Behind a 25 x 19 mm window in a breaker's face, a rocking flag shows how far the breaker is racked in. It turns on a fixed 10 mm pin, which is pushed in from the right once the flag is in place; from the pin's axis and the window's middle, the window lies 149 mm in front and 3 mm down, and a steel plate 29 to 32 mm in front has two upright slots 3 mm wide, one 15.5 mm to the right, from 128 mm below to 24 mm above the pin, the other 8.5 mm to the left, from 16 mm below to 24 mm above, through which the flag is fitted from the front. Its rear end must rest by weight alone on a 10 mm thick, 56 mm round cam, 15.5 mm to the right, whose centre moves from (156.5 back, 133.5 down) when connected to (156.5, 150.5) when disconnected; 1000 a year, indoors.

A rocker that carries only its own weight can be thin sheet: 2 mm DC01, laser cut, bent three times and painted, with the two pin holes masked, since paint would take up much of their play.

The tail's straight underside lies 105.5 mm below the pin, level on the cam when connected. When the cam sinks, the flag tilts 5.9° and the vane, 143 mm in front of the pin, rises by 143 × sin 5.9° = 15 mm. The vane is 39 mm high, more than 19 + 15, so it fills the window in every position. In one colour it would look the same connected and disconnected, so two marks 4 mm high are printed in black on the light grey paint of its front: IN, with its middle 11 mm below the vane's top edge, and OUT, 17 mm lower. The vane lies 5 mm behind the window, so an eye 45° above sees 5 mm further down it; when connected, OUT starts 6.5 mm below the window. Each mark then shows whole in its own position, and the other is hidden, from 45° above to 20° below.

No spring holds the tail down, so it has to outweigh the vane. That is why it is 32 mm deep; at half that depth the vane would sink and lift it off the cam.

Two legs, 24 mm apart, sit on the pin with 0.2 mm of play and can lean by about 0.5°. One 2 mm leg could lean by about 6°. The saddle that joins them lies in front of the slotted plate, so legs and tail pass through the slots from the front.

The model, in OpenSCAD:

```openscad
// Position flag. x = 0 is the middle of the right leg, 15.5 mm to the right of the window's middle; y runs rearward and z upward from the pin's axis.
// The constants and the arm's points are in the frame of the breaker's cell: y rearward from the door's face, z upward from the door's lower edge.

$fn = 96;

FACE_Y = -10;
FACE_WALL = 3;
FLAG_Z = 197;
RACK_SHAFT = [290, 58];
CRANK_SWING = 90;
POSITION_CAM_R = 28;
POSITION_CAM_E = 12;
LATCH_PIVOT = [142, 200];
PIVOT_D = 10;
FLAG_T = 2;
FLAG_SPAN = 24;  // the flag straddles its pin on two legs, this far apart

eps = 0.01;

function polar(centre, radius, angle) = centre + radius * [cos(angle), sin(angle)];

function bearing(a, b) = atan2(b[1] - a[1], b[0] - a[0]);

// Change of heading, from -180 to 180.
function turning(before, after) = (after - before + 540) % 360 - 180;

// Points of the cell as a lever's own.
function seen_from(pivot, points) =
    [for (p = points) [p[0] - pivot[0], p[1] - pivot[1], if (len(p) == 3) p[2]]];

// The arc that rounds corner p between its neighbours a and b.
function rounded(a, p, b) =
    let (
        before = bearing(a, p),
        turn = turning(before, bearing(p, b)),
        hand = sign(turn),
        centre = polar([p[0], p[1]], p[2] / cos(turn / 2), before + turn / 2 + 90 * hand),
        steps = ceil($fn * abs(turn) / 360)
    )
    [for (i = [0 : steps]) polar(centre, p[2], before - 90 * hand + turn * i / steps)];

// A closed outline; a third number rounds that corner.
module contour(points) {
    n = len(points);
    polygon([
        for (i = [0 : n - 1])
            each len(points[i]) == 3
                ? rounded(points[(i + n - 1) % n], points[i], points[(i + 1) % n])
                : [points[i]]
    ]);
}

// One side of a folded sheet: hand is 1 for the left, -1 for the right.
function folded_edge(points, t, hand) =
    let (
        n = len(points),
        ways = [for (i = [0 : n - 2]) bearing(points[i], points[i + 1])]
    )
    [for (i = [0 : n - 1])
        let (
            before = ways[max(i - 1, 0)],
            turn = turning(before, ways[min(i, n - 2)]),
            corner = polar(points[i], t / 2 / cos(turn / 2), before + turn / 2 + 90 * hand)
        )
        turn == 0 ? corner : [corner[0], corner[1], turn * hand > 0 ? t : 2 * t]
    ];

// The section of sheet of thickness t, bent along this centre line; the inside radius is t.
module folded(points, t) {
    left = folded_edge(points, t, 1);
    right = folded_edge(points, t, -1);
    contour(concat(left, [for (i = [len(right) - 1 : -1 : 0]) right[i]]));
}

module span(u0, u1, v0, v1) {
    translate([u0, v0]) square([u1 - u0, v1 - v0]);
}

// Sketch in (y, z); extrudes to the right.
module side(x, amount) {
    translate([x, 0, 0]) rotate([90, 0, 90]) linear_extrude(amount) children();
}

// Sketch in (x, z); extrudes toward the operator.
module front(y, amount) {
    translate([0, y, 0]) rotate([90, 0, 0]) linear_extrude(amount) children();
}

// Sketch in (x, y); extrudes upward.
module level(z, amount) {
    translate([0, 0, z]) linear_extrude(amount) children();
}

// A leg on the pin, with any arms given as children.
module leg(x, start) {
    side(x - FLAG_T / 2, FLAG_T)
        difference() {
            union() {
                circle(11);
                span(start, 0, -7, 5);
                children();
            }
            circle(d = PIVOT_D + 0.2);
        }
}

// A rocker with a vane bent across behind its window, and a saddle whose left leg also lies on the pin; the arm is in the cell's frame.
module flag(arm, vane = [-29, 10]) {
    face = FACE_Y + FACE_WALL + 6 - LATCH_PIVOT[0];
    saddle = [-68, -44];
    top = 13;

    union() {
        leg(0, face + 8) contour(seen_from(LATCH_PIVOT, arm));
        leg(-FLAG_SPAN, saddle[0]);
        front(saddle[1], saddle[1] - saddle[0])
            folded([[0, 0], [0, top], [-FLAG_SPAN, top], [-FLAG_SPAN, 0]], FLAG_T);
        level(FLAG_Z + vane[0] - LATCH_PIVOT[1], vane[1] - vane[0])
            folded([[0, face + 10], [0, face], [-29, face]], FLAG_T);
    }
}

POSITION_TAIL_Z = polar(RACK_SHAFT, POSITION_CAM_E, CRANK_SWING / 2)[1] + POSITION_CAM_R;

z = POSITION_TAIL_Z;

// Printed on the vane's front after painting, 4 high, with their middles at x = -15.5: IN at z = -4, OUT at z = -21.
flag([
    [137, 195], [137, z + 25, 10], [170, z, 10], [328, z, 2],
    [328, z + 32, 4], [170, z + 32, 10], [149, z + 50, 10], [149, 195]
]);
```
